- One half of a quadcopter arm; two meet at the tip, 17° apart, and must open past 90° there. 160 a year.
- Datum: the tip, at mid-height; x toward the body.
- Tip: tied to its twin with 0.3 mm thread.
- Motor holder: axis at x 34.3; its shoulder lies 5 mm below mid-height. Two 1.6 mm screws at x 41.5, 5 mm apart. On the twin, a 1.2 mm rubber band passes there instead.
- Connector: entered at x 85.9, with 3.2 mm of depth. A contact block fills the middle 3 mm of its height.
- In flight: 0.16 N upward at the motor, with well under 1° of tilt.
- In a crash: 55° sideways either way, between x 43.7 and the connector, then straight again.

The load is upward and the crash sideways, so a thin blade on edge suits both. At 0.3 × 10 mm it is some 1,100 times stiffer upward than sideways. The 0.16 N, 52 mm from the root, slopes it by 0.02°. A 55° bend over 42 mm has a radius of 44 mm and strains the surface by 0.34%, which woven glass laminate bears again and again. I cut it by laser with the warp lengthwise.

Beyond the motor there is little load, so it tapers to 2.6 mm. A 0.8 mm hole and a notch in the end hold the thread, which crosses there and lets the pair hinge.

The root uses the full 3.2 mm of depth and is forked: two tongues 1.9 mm long, 5 apart, pass above and below the contact block. The fork's inner corners are rounded by 0.6.

Two 2 mm holes take screws or band. The outline is symmetrical about mid-height, so one pattern makes all eight.

CAD program (build123d, mm):

```python
"""Strip, drawn lying flat: y runs along its height, z through its thickness. Origin at its tip, at mid-height."""

import math
from build123d import *

ROTOR_R = 70
TIP_R = 104.7  # 105 over the knot
STRIP_ANGLE = 8.5  # each strip leans so far toward its arm's middle line
GLASS = 0.3  # fibreglass sheet
SCREW_CLEAR = 2
CONNECTOR_W = 10
TONGUE_L, TONGUE_GAP, ROOT_DEPTH, FORK_CORNER = 3.2, 5, 1.3, 0.6  # forked root of a strip
STRIP_H, TIP_H = 10, 2.6
TIP_HOLE_AT, TIP_HOLE_D, TIP_NOTCH = 2.3, 0.8, 0.6
EAR_HOLE_AT, EAR_HOLE_PITCH = 41.5, 5
COS = math.cos(math.radians(STRIP_ANGLE))
MOTOR_AT = (TIP_R - ROTOR_R) * COS  # station of the motor's axis
ROOT_AT = (TIP_R * math.sqrt(0.5) - CONNECTOR_W / 2) / math.sin(math.radians(45 + STRIP_ANGLE))  # where a strip enters its connector


def strip_outline(more=0.0):
    """With more, both edges and its fork have that much room: the slot that takes it."""
    root, end, edge = ROOT_AT + ROOT_DEPTH + more, ROOT_AT + TONGUE_L, STRIP_H / 2 + more
    half = [(0, TIP_H / 2), (MOTOR_AT, edge), (end, edge), (end, TONGUE_GAP / 2 - more), (root, TONGUE_GAP / 2 - more)]
    with BuildSketch() as outline:
        Polygon(*[(x, -y) for x, y in half], *half[::-1], align=None)
        fillet(vertices().group_by(Axis.X)[-2], FORK_CORNER)
        with Locations((TIP_NOTCH - TIP_HOLE_D, 0)):
            SlotCenterToCenter(TIP_HOLE_D, TIP_HOLE_D, mode=Mode.SUBTRACT)
        with Locations((TIP_HOLE_AT, 0)):
            Circle(TIP_HOLE_D / 2, mode=Mode.SUBTRACT)
        with Locations((EAR_HOLE_AT, 0)), GridLocations(0, EAR_HOLE_PITCH, 1, 2):
            Circle(SCREW_CLEAR / 2, mode=Mode.SUBTRACT)
    return outline.sketch


with BuildPart() as leaf:
    extrude(strip_outline(), GLASS)

result = leaf.part
```
